Chips and knocks must be kept off the saw's feed screws. Design the larger half of the housing: one side and most of the top. A smaller angle closes the other side and meets yours on top at x = -55.

Datum: x = 0 over the screw, z = 0 on the deck, y = 0 at the front face of the front end block. The blocks are 166 mm wide, 167 mm high and 25 mm thick, with top corners rounded to 5 mm, and start at y = 0 and y = 925. Their flanks have M8 threads at y 12.5 and 937.5, at heights 50 and 125. A plate stands right in front of y = 0.

A 32 mm shaft crosses at y = 855, 70 mm up, and the cover must lift off over it. A flat lid, 158 mm wide from y 40 to 910, gives access to the screw. Its M6 screws on your part are at x 68, y 125 to 825 in steps of 175, and at x 0, y 52 and 898. Sea air, hands nearby; eight a year.

Paint on thin sheet would soon be knocked off by chips and tools, so this is bare 316. At 3 mm it stands a knock and still bends easily. It is one laser-cut blank with a single bend: a side 170 mm high and a top that reaches across to the seam at x = -55.

The opening under the lid is 110 mm wide and 800 mm long, and its edge lies exactly on the seam. So only 74.5 mm at the front and 70 mm at the rear are left to weld, which keeps distortion low.

A notch 40 mm wide, open at the bottom and 90 mm high, clears the cross shaft by 4 mm and lets the cover drop over it. Two 9 mm holes at each end take the blocks' screws. The lid's seven screws here need more thread than 3 mm sheet offers, so their 8.7 mm holes take self-clinching nuts. The cover starts 0.5 mm behind the front plate.

Hands reach past the laser-cut edges into the opening, and sharp ones would cut them. So before the blank is bent, all its edges except the two short ones to be welded and those of the seven 8.7 mm holes are broken by 0.4 mm. The clinching nuts need the metal at their holes' edges to grip. The opening's fourth edge is the smaller angle's: its designer is asked to break that by 0.4 mm too, along the 800 mm between the welds.

The part in build123d (millimetres):

```python
"""Feed cover.

x and z are the brief's; y is 60 more, so the front end block's front face lies at y = 60.
CROSS_Z and DECK_TOP are counted from the blade's plane, 125 below the deck's top.
"""

import math
from collections import namedtuple
from build123d import *

EDGE_BREAK = 0.4  # on cut edges that a hand meets
DECK_T, DECK_IN = 12, 113
DECK_TOP = DECK_IN + DECK_T
CROSS_Y = 915
CROSS_Z = 195
COUPLING_D = 32
BLOCK_T = 25
BLOCK_W = 166
BLOCK_H = 167
BLOCK_Y = (60, 985)
COVER_SCREW_Z = (50, 125)
COVER_T = 3
COVER_Y = (60.5, 1005)
LID_Y = (100, 970)
LID_SCREWS = [(x, 185 + 175 * k) for x in (-68, 68) for k in range(5)] + [(0, LID_Y[0] + 12), (0, LID_Y[1] - 12)]
PITCH = {5: 0.8, 6: 1, 8: 1.25, 10: 1.5, 12: 1.75, 16: 2, 20: 2.5}
CLEAR = {6: 6.6, 8: 9, 10: 11, 12: 13.5, 16: 17.5, 20: 21}
CLINCH_D = 8.7  # hole of an M6 self-clinching nut
DOWN = (0, 0, -1)
BACK = (0, 1, 0)


def enclosed(edges):
    with BuildSketch() as face:
        add(Face(Wire(edges)))
    return face.sketch


def outline(*corners):
    """A face through corners (x, y) or (x, y, radius)."""
    spots, turns = [Vector(c[0], c[1]) for c in corners], []
    for k, (here, corner) in enumerate(zip(spots, corners)):
        r = corner[2] if len(corner) > 2 else 0
        a, b = (spots[k - 1] - here).normalized(), (spots[(k + 1) % len(spots)] - here).normalized()
        half = math.radians(a.get_angle(b)) / 2
        reach = r / math.tan(half)
        turns.append((here + a * reach, here + (a + b).normalized() * (r / math.sin(half) - r), here + b * reach) if r else (here, None, here))
    edges = []
    for (start, middle, end), following in zip(turns, turns[1:] + turns[:1]):
        if middle is not None:
            edges.append(Edge.make_three_point_arc(start, middle, end))
        if (following[0] - end).length > 1e-4:
            edges.append(Edge.make_line(end, following[0]))
    return enclosed(edges)


Fold = namedtuple("Fold", "plane line t r")


def folded(fold):
    """The section of a bent sheet."""
    t, r, spots, near, far = fold.t, fold.r, [Vector(*p) for p in fold.line], [], []
    ways = [(b - a).normalized() for a, b in zip(spots, spots[1:])]
    for here, a, b in zip(spots, ways[:1] + ways, ways + ways[-1:]):
        across = Vector(-a.Y - b.Y, a.X + b.X) * (t / (1 + a.dot(b)))
        turn = a.cross(b).Z
        radii = (0, 0) if abs(turn) < 1e-9 else (r + t, r) if turn > 0 else (r, r + t)
        near.append((here.X, here.Y, radii[0]))
        far.append(((here + across).X, (here + across).Y, radii[1]))
    return fold.plane * outline(*near, *reversed(far))


def turned(*profile):
    """Revolves (diameter, z) or (diameter, z, chamfer) about the z axis, in the part that is being built."""
    spots, points = [Vector(p[0] / 2, p[1]) for p in profile], []
    for k, (here, p) in enumerate(zip(spots, profile)):
        points += [here + (spots[(k + s) % len(spots)] - here).normalized() * p[2] for s in (-1, 1)] if len(p) > 2 else [here]
    revolve(Plane.XZ * outline(*[(v.X, v.Y) for v in points]), axis=Axis.Z)


Bore = namedtuple("Bore", "kind d depth at along blind pitch sink")


def bores(kind, d, depth, spots, along=DOWN, blind=False, pitch=None, sink=0):
    return [Bore(kind, d, depth, at, along, blind, pitch or (PITCH[d] if kind == "tap" else 0), sink) for at in spots]


def drill(holes):
    """Cuts the holes in the part that is being built. Threads stand at their major diameter."""
    for kind in dict.fromkeys(h._replace(at=None) for h in holes):
        core, deep = kind.d - kind.pitch, kind.depth + 3 * kind.pitch
        mouth = [(kind.sink, 0), (kind.d, (kind.sink - kind.d) / 2)] if kind.sink else [(kind.d, 0)]
        point = [(core, kind.depth), (core, deep)] * bool(kind.pitch) + [(0, deep + 0.3 * core)] if kind.blind else [(0, kind.depth)]
        with BuildPart() as tool:
            turned((0, 0), *mouth, (kind.d, kind.depth), *point)
        with Locations(*[Plane(h.at, z_dir=h.along) for h in holes if h._replace(at=None) == kind]):
            add(tool.part, mode=Mode.SUBTRACT)


COVER_X, COVER_H = BLOCK_W / 2 + COVER_T, BLOCK_H + COVER_T
COVER_OPENING = (110, LID_Y[1] - LID_Y[0] - 70)  # under the lid
COVER_SEAM = (-COVER_OPENING[0] / 2, COVER_H)  # the channel is too deep for the brake, so it is welded from two angles
COVER_FOLD = Fold(Plane.XZ.offset(-COVER_Y[0]), [(COVER_X, 0), (COVER_X, COVER_H), COVER_SEAM], COVER_T, 4)
COVER_SCREWS = [(y + BLOCK_T / 2, z) for y in BLOCK_Y for z in COVER_SCREW_Z]
COVER_HOLES = bores("drill", CLINCH_D, COVER_T, [(x, y, COVER_H) for x, y in LID_SCREWS if x > COVER_SEAM[0]])
fold = COVER_FOLD
holes = COVER_HOLES

with BuildPart() as cover:
    extrude(folded(fold), amount=COVER_Y[1] - COVER_Y[0], dir=BACK)
    with BuildSketch(Plane.XY.offset(BLOCK_H)):
        with Locations((0, sum(LID_Y) / 2)):
            Rectangle(*COVER_OPENING)
    extrude(amount=COVER_T, mode=Mode.SUBTRACT)
    with BuildSketch(Plane.YZ):
        with Locations(*COVER_SCREWS):
            Circle(CLEAR[8] / 2)
        with Locations((CROSS_Y, 0)):
            SlotCenterToCenter(2 * (CROSS_Z - DECK_TOP), COUPLING_D + 8, rotation=90)  # drops over the cross shaft
    extrude(amount=COVER_X, both=True, mode=Mode.SUBTRACT)
    # All but the edges across the sheet, along the bend and at the seam; the clinching nuts' holes are cut later, and stay sharp
    cut_edges = cover.edges().filter_by(lambda e: COVER_T + 0.1 < e.length < COVER_Y[1] - COVER_Y[0] - 0.1 and e.center().X > COVER_SEAM[0] + 0.1)
    chamfer(cut_edges, EDGE_BREAK)
    drill(holes)

result = cover.part
```
